Design the piece that joins a robot's elbow joint to its forearm, 3,000 a year. Datum: the joint's axis, at its mating plane.

At the joint, a steel flange 94 mm across has sixteen radial teeth, their heights taken from the mating plane. Fifteen are 1.5 mm high with 45° flanks; the one toward the forearm is square, 6 wide and 4 high. A two-part clamp, 12 mm wide and with a bore of 88.4 mm, draws the rims together on 30° cones. A rubber band 116 mm across and 13 wide covers it.

The forearm's axis is square to the joint's, 61.4 mm beyond the plane. Its 78 mm spigot enters to 50 mm from the joint's axis. Twelve radial M3 countersunk screws, 64.75 mm from the joint's axis, and a 3 mm clocking pin, at 64.5 mm on the side toward the mating plane and midway between two screws, hold it, under a band 90 mm across and 10.5 wide centred at 66 mm.

Four wires pass through. The worst moment is 205 N m, when the brake slips. People may touch it.

A hollow corner between two round ports suits a casting. At 3,000 a year a steel die pays, so it is gravity die-cast in A356-T6, with a core for the inside. Only the ports are machined.

The barrel is 116 mm across, flush with its band, and closes in a smooth dome without edges to catch a hand. The forearm's branch is 90 mm across and joins it with a 2.5 mm blend, which ends 60.5 mm from the joint's axis, short of the seat of the forearm's band at 60.75 mm. An 8 mm blend would reach 66 mm: the seat would cut it short on the side toward the mating plane, and leave a bare edge up to 2 mm above the band, where a hand can rub. The small blend costs little strength there, as a slipping brake bends the forearm about the joint's axis, and this corner lies near the neutral line. Walls are 4 mm, with 9 mm behind the clamped port.

That port has fifteen vee grooves, 2 mm deep from the mating plane, so the 1.5 mm teeth seat on their flanks and centre the joint. The square slot is 6.3 × 4.5 mm: it clears its tooth and only sets the orientation.

The other port is bored 78 mm, with countersunk holes and a pin seat below the band. This ring of holes is the weakest section: 205,000 N mm over some 17,600 mm³ gives 12 MPa, low for this alloy.

The part in CadQuery (millimetres):

```python
"""Elbow. z is the joint's axis, with the mating plane at z = -69.8 and the elbow below it; the forearm's port points toward +x."""

import math
import cadquery as cq

ELBOW_OFFSET = 131.2
CLEAR = {3: 3.4, 4: 4.5, 5: 5.5, 6: 6.6, 8: 8.5, 12: 13}
SUNK_HEAD = 2.24  # ISO 10642: head diameter over thread diameter
LEAD = 0.5  # lead-in chamfers
PRESS = 0.015
STOCK = 1.5  # machining stock on the castings

LARGE_R, LARGE_OUT, LARGE_BAND = 58, 69.8, 13
LARGE_WALL, LARGE_PORT_WALL = 4, 9
FLANGE_NECK_R = 43.5
FLANGE_R = 47
FLANGE_TIP = 2.6
FLANGE_CONE = 30
GROOVED_BORE_R, NECK_FILLET = 36, 1  # a cast flange has the thicker neck
TEETH = 16
TOOTH_APEX = 2
TOOTH_LAND = 0.15
KEY_SLOT = (6.3, 4.5)
BAND_WALL = 1.5
PORT_R, PORT_BORE_R, PORT_BAND, PORT_DEPTH = 45, 39, 10.5, 16
PORT_SCREW, PORT_SCREWS, PORT_LEVEL = 3, 12, -1.25
PORT_GAP, PORT_SINK = 0.25, 0.25
PORT_PIN = (3, 6)
PORT_PIN_AT = -1.5
ELBOW_WAIST, ELBOW_DOME, ELBOW_SIDE, ELBOW_BLEND = -92, 88, 66, 2.5  # the blend ends short of the band's seat, which would cut a larger one to an edge


def turned(points):
    """A half section of (radius, height) points, revolved about z."""
    return cq.Workplane("XZ").polyline(points).close().revolve(360, (0, 0, 0), (0, 1, 0))


def countersunk(d, depth):
    """A clearance hole for a countersunk head whose top lies at z = 0."""
    head, hole = SUNK_HEAD * d / 2, CLEAR[d] / 2
    return turned([(0, 1.3), (head + 1.3, 1.3), (hole, hole - head), (hole, -depth), (0, -depth)])


def outward(radius, z, angle=0):
    """A place on a cylinder about z; its own z points outward."""
    return cq.Location((0, 0, 0), (0, 0, 1), angle) * cq.Location((radius, 0, z), (0, 1, 0), 90)


def cone_level(radius):
    """How far the back of a toothed flange lies from the mating plane."""
    return FLANGE_TIP + (FLANGE_R - radius) * math.tan(math.radians(FLANGE_CONE))


def pin_hole(pin):
    """A dowel's press seat in a wall, from outside."""
    d, length = pin
    return cq.Workplane("XY", origin=(0, 0, -length - 0.5)).circle(d / 2 - PRESS).extrude(length + 1)


def screwed_port():
    """What is machined off a casting to make a screwed port that opens toward +z."""
    seat, mouth = PORT_R - BAND_WALL, PORT_BAND / 2 - PORT_GAP
    port = turned([
        (seat, mouth), (seat, -PORT_BAND / 2), (PORT_R + 3, -PORT_BAND / 2),
        (PORT_R + 3, 30), (0, 30), (0, -PORT_DEPTH),
        (PORT_BORE_R, -PORT_DEPTH), (PORT_BORE_R, mouth - LEAD), (PORT_BORE_R + LEAD, mouth),
    ])
    screw_top = seat - PORT_SINK
    screw = countersunk(PORT_SCREW, 6).val()
    for k in range(PORT_SCREWS):
        port = port.union(cq.Workplane(obj=screw.moved(outward(screw_top, PORT_LEVEL, (k + 0.5) * 360 / PORT_SCREWS))))
    return port.union(cq.Workplane(obj=pin_hole(PORT_PIN).val().moved(outward(screw_top, PORT_PIN_AT))))


def grooved_port():
    """What is machined off a casting to make the grooved half of a clamped connection that opens toward +z."""
    shoulder, beyond = -LARGE_BAND / 2, LARGE_R + 3
    neck = -cone_level(FLANGE_NECK_R)
    points = [
        (FLANGE_R, -TOOTH_LAND), (FLANGE_R, -FLANGE_TIP), (FLANGE_NECK_R, neck),
        (FLANGE_NECK_R, shoulder), (beyond, shoulder), (beyond, 30), (0, 30), (0, -8),
        (GROOVED_BORE_R - 2, -8), (GROOVED_BORE_R, -6), (GROOVED_BORE_R, -TOOTH_LAND),
    ]
    profile = (
        cq.Sketch()
        .polygon([*points, points[0]])
        .vertices(cq.selectors.BoxSelector((FLANGE_NECK_R - 0.1, shoulder - 0.1, -1), (FLANGE_NECK_R + 0.1, neck + 0.1, 1)))
        .fillet(NECK_FILLET)
    )
    port = cq.Workplane("XZ").placeSketch(profile).revolve(360, (0, 0, 0), (0, 1, 0))

    # Radial bars of the teeth's section, pointing down from the mating plane; the square one on +x sets the orientation.
    start = GROOVED_BORE_R - 1
    length = FLANGE_R + 1 - start
    bars = cq.Workplane("YZ", origin=(start, 0, 0))
    key = bars.center(0, (LEAD - KEY_SLOT[1]) / 2).rect(KEY_SLOT[0], KEY_SLOT[1] + LEAD).extrude(length)
    tooth = (
        bars.polyline([(-TOOTH_APEX - LEAD, LEAD), (TOOTH_APEX + LEAD, LEAD), (0, -TOOTH_APEX)])
        .close()
        .extrude(length)
    )
    port = port.union(key)
    for k in range(1, TEETH):
        port = port.union(tooth.rotate((0, 0, 0), (0, 0, 1), k * 360 / TEETH))
    return port


# The side port's own frame: z points out of it, x toward the mating plane.
ELBOW_PORT_PLANE = cq.Plane(origin=(ELBOW_SIDE, 0, -ELBOW_OFFSET), xDir=(0, 0, 1), normal=(1, 0, 0))


def elbow_body(wall, top, reach):
    """The elbow's skin, or with a wall its room: a barrel that closes in a dome, and the forearm's branch."""
    r, dome = LARGE_R - wall, ELBOW_DOME - wall
    barrel = (
        cq.Workplane("XZ")
        .moveTo(-r, ELBOW_WAIST)
        .ellipseArc(r, dome, 180, 270)
        .lineTo(0, top)
        .lineTo(-r, top)
        .close()
        .revolve(360, (0, 0, 0), (0, 1, 0))
    )
    branch = (
        cq.Workplane(cq.Plane(origin=(0, 0, -ELBOW_OFFSET), xDir=(0, 0, -1), normal=(1, 0, 0)))
        .circle(PORT_R - wall)
        .extrude(reach)
    )
    body = barrel.union(branch)
    if not wall:
        body = body.edges("%BSPLINE").fillet(ELBOW_BLEND)
    return body


def elbow_skin():
    return elbow_body(0, 25 - LARGE_OUT, ELBOW_SIDE + 25)


def elbow_room():
    room = elbow_body(LARGE_WALL, -LARGE_OUT - LARGE_BAND / 2 - LARGE_PORT_WALL, ELBOW_SIDE - PORT_DEPTH - 3)
    bore = cq.Workplane("XY", origin=(0, 0, 25 - LARGE_OUT)).circle(GROOVED_BORE_R - STOCK).extrude(-45)
    port_bore = cq.Workplane(ELBOW_PORT_PLANE).workplane(offset=25).circle(PORT_BORE_R - STOCK).extrude(-50)
    return room.union(bore).union(port_bore)


result = (
    elbow_skin()
    .cut(grooved_port().translate((0, 0, -LARGE_OUT)))
    .cut(cq.Workplane(obj=screwed_port().val().moved(cq.Location(ELBOW_PORT_PLANE))))
    .cut(elbow_room())
)
```
